- An elbow in a robot's wrist. It houses one joint's drive and is turned by the joint before it. Two a robot, 100 a year.
- Datum: the point where the two joint axes cross at 90°.
- Outlet, mouth 91 from the datum: takes a drive module with a 74 ring, 15 deep to its shoulder, held by six M3 on a 67 circle. Behind it the body is 59 across, and a 58 board ends 5 past the datum.
- Inlet: sits on a flange with a 43 spigot, its face 56 from the datum, with a 3 mm dowel at radius 25. A cone clamp grips a 61 rim, 3 thick, with a 57 neck behind it.
- Both joints are 82 across outside.
- The board's plugs must be reached from the outer corner.
- Load: 54 N m peak. Leads run through. Indoors, painted.

Inside, the room must be wider than the 60.5 neck behind the drive's seat, and it turns a corner. A cutter can't get there from the mouths, so the link is cast round a core. At 100 a year a sand mould in A356 is enough.

Outside, 82 mm round legs sweep into a full corner, which gives the board its room. Walls are 4.5 mm, set by casting. The weakest place is the open corner, some 200 mm of wall in twist: 3 × 54,000 / (200 × 4.5²) = 40 MPa.

The outer corner is cut off flat, 22 from the datum and square to the bisector. That opens the way to the plugs, and a cap closes it with two M3 screws into cast bosses.

Only the working faces are machined, in three set-ups: seat with neck, socket with rim and groove, and the cap's face. The seat's bore and shoulder are cut together, so the drive sits true; the neck only clears its body, by 0.75 a side. At the seat, 4 mm of wall remains.

CAD program (CadQuery, mm):

```python
"""Wrist link."""

import math
import cadquery as cq

WRIST = 151.5
GAP = 0.5
CAST_WALL = 4.5
CAST_FILLET = 3
WRIST_R = 41
MOUTH, SOCKET, THROAT, CUT = WRIST - 60 - GAP, 60, 10, 22  # mouth and socket from where the axes meet; cut: plane of the corner cap
ELBOW_FULLNESS = 7
SEAT, RING_TOP, SHOULDER = 74, -3, -15
MOUNT_PCD, MOUNT_LENGTH, MOUNTS = 67, 18, 6
WAY, NECK = 60.5, 11
SPIGOT, WAIST, RIM = 43, 57, 61
SPLIT, RIM_BACK, BAND, SOCKET_END = 4.5, 7.5, 10, 16
DOWEL, DOWEL_R = 3, 25
LEAD_IN = 0.5
JOINT_DOWEL = 10
M3, M3_PITCH, M3_CORE = 3, 0.5, 2.5


def polar(r, angle):
    return r * math.cos(math.radians(angle)), r * math.sin(math.radians(angle))


def tap(points, depth):
    """Threads are plain at their major diameter; a blind one has four pitches of core hole below it."""
    return points.cboreHole(M3_CORE, M3, depth + 0.01, depth + 4 * M3_PITCH)


def turned(profile, place):
    """Revolves a profile of (diameter, z) about the z of place."""
    half = cq.Workplane("XZ").polyline([(d / 2, z) for d, z in profile]).close()
    return half.revolve(360, (0, 0), (0, 1)).val().moved(cq.Location(place))


def oval(a, b):
    """An ellipse in four quarters, which keep a loft from twisting."""
    step = math.radians(15)

    def point(k):
        return cq.Vector(a * math.cos(k * step), b * math.sin(k * step), 0)

    def way(k):
        return cq.Vector(-a * step * math.sin(k * step), b * step * math.cos(k * step), 0)

    return cq.Wire.assembleEdges([
        cq.Edge.makeSpline(
            [point(q + k) for k in range(7)],
            tangents=[way(q), way(q + 6)],
            parameters=[float(k) for k in range(7)],
            scale=False,
        )
        for q in (0, 6, 12, 18)
    ])


def elbow_body(wall=0):
    """Lofted through ellipses that fan round the throat, so that the outer corner is full. wall gives the room inside."""
    pivot, side, sections = WRIST_R + THROAT, 2 * WRIST_R + THROAT - wall, []
    for k in range(17):
        c, s = polar(1, 90 * k / 16)
        near = THROAT + wall
        far = side / (abs(c) ** ELBOW_FULLNESS + s ** ELBOW_FULLNESS) ** (1 / ELBOW_FULLNESS)
        middle = (near + far) / 2
        plane = cq.Plane((pivot - middle * c, 0, pivot - middle * s), (-c, 0, -s), (s, 0, -c))
        sections.append(oval((far - near) / 2, WRIST_R - wall).moved(cq.Location(plane)))
    bend = cq.Workplane(obj=cq.Solid.makeLoft(sections))
    module_leg = cq.Solid.extrudeLinear(bend.faces("|Z").val(), cq.Vector(0, 0, MOUTH - pivot))
    socket_leg = cq.Solid.extrudeLinear(bend.faces("|X").val(), cq.Vector(SOCKET - pivot, 0, 0))
    return bend.union(module_leg).union(socket_leg)


# The frames of the module, of the socket and of the cap, whose z points out of the corner.
k = CUT / math.sqrt(2)
module = cq.Plane((0, 0, MOUTH), (1, 0, 0), (0, 0, 1))
inlet = cq.Plane((SOCKET + GAP, 0, 0), (0, 0, 1), (-1, 0, 0))
cap = cq.Plane((-k, 0, -k), (1, 0, -1), (-1, 0, -1))
cap_y = round(0.69 * WRIST_R)

# What the core leaves open between the seat's neck and the socket; the cap's two bosses stand in it.
bosses = (
    cq.Workplane(cap)
    .workplane(offset=-9)
    .pushPoints([(0, cap_y + 10), (0, -cap_y - 10)])
    .rect(8, 28)
    .extrude(30)
    .edges("|(1,0,1)")
    .fillet(3.9)
)
room = (
    elbow_body(CAST_WALL)
    .cut(cq.Workplane("YZ", origin=(SOCKET + GAP - SOCKET_END, 0, 0)).rect(400, 400).extrude(200))
    .cut(cq.Workplane("XY", origin=(0, 0, MOUTH + SHOULDER - NECK)).rect(400, 400).extrude(200))
    .faces("%PLANE")
    .edges()
    .fillet(CAST_FILLET)
    .cut(bosses)
)

part = elbow_body().cut(room).cut(cq.Workplane(cap).rect(200, 200).extrude(100))

# The bore that takes a module, with its shoulder, its tapped holes, and the neck, which is bored in the same setting.
end = SHOULDER - NECK - 1
part = part.cut(turned([
    (0, 0), (SEAT + 2 * LEAD_IN, 0), (SEAT, -LEAD_IN), (SEAT, SHOULDER),
    (WAY + 2 * LEAD_IN, SHOULDER), (WAY, SHOULDER - LEAD_IN), (WAY, end), (0, end),
], module))
part = tap(
    part.copyWorkplane(cq.Workplane(module).workplane(offset=SHOULDER + 0.01))
    .polarArray(MOUNT_PCD / 2, 180 / MOUNTS, 360, MOUNTS),
    MOUNT_LENGTH - (RING_TOP - SHOULDER) + 1.5,
)

# From the bore for the output flange's spigot, over the face that lies on the flange, to the rim and the groove that the clamp hooks into.
end, past = SOCKET_END + 1, 2 * WRIST_R + 10
part = part.cut(turned([
    (0, 0), (0, end), (SPIGOT, end), (SPIGOT, SPLIT + LEAD_IN), (SPIGOT + 2 * LEAD_IN, SPLIT),
    (RIM, SPLIT), (RIM, RIM_BACK), (WAIST, RIM_BACK), (WAIST, BAND), (past, BAND), (past, 0),
], inlet))
part = (
    part.copyWorkplane(cq.Workplane(inlet).workplane(offset=SPLIT))
    .pushPoints([(DOWEL_R, 0)])
    .circle((DOWEL + 0.03) / 2)
    .cutBlind(RING_TOP + 1 + JOINT_DOWEL - SPLIT + 1)
)

part = tap(
    part.copyWorkplane(cq.Workplane(cap).workplane(offset=0.01)).pushPoints([(0, cap_y), (0, -cap_y)]),
    6,
)

result = part
```
